A floor sweeper's main brush hangs on two arms and is raised by a lever, and this part fixes each of the three to a common 20 mm cross shaft. Measured from the part's inner end, the 6 mm steel plate of an arm starts at 3.5 mm and that of the lever at 5 mm, both cut out to suit the part, a 6 mm cross pin passes through the shaft at 25 mm, and at the two arms the shaft ends at 34 mm. If the brush jams, the lift puts 95 Nm through the joint; dust is everywhere, and 300 are needed a year.

The hub is welded into its plate, so it is S235, a plain ring turned from bar. It uses the full 34 mm of shaft, which keeps a long arm from wobbling on a short seat.

The pin decides the wall. At 32 mm outside and 20.1 mm inside the wall is 6 mm, and 95 Nm at its mean diameter of 26 mm presses 3.65 kN on each side of the pin: 3,650 / (6 x 6) = 101 MPa. The hole's edge stays at least 11 mm from the plate, away from the weld, and leaves 6 mm of metal at the end.

Welding shrinks a bore, so it is first turned undersize and reamed to 20.1 mm afterwards. The coat is kept out of it.

The model, in CadQuery:

```python
"""Arm hub."""

import cadquery as cq

HUB_PIN = 25

HUB_D = 32
SHAFT_D = 20


def pin_hole(z, d=6):
    return cq.Workplane("XZ", origin=(0, 0, z)).circle(d / 2).extrude(40, both=True)


result = (
    cq.Workplane("XY")
    .circle(HUB_D / 2)
    .circle((SHAFT_D + 0.1) / 2)
    .extrude(34)
    .faces("<Z or >Z")
    .edges()
    .chamfer(0.5)
    .cut(pin_hole(HUB_PIN))
)
```
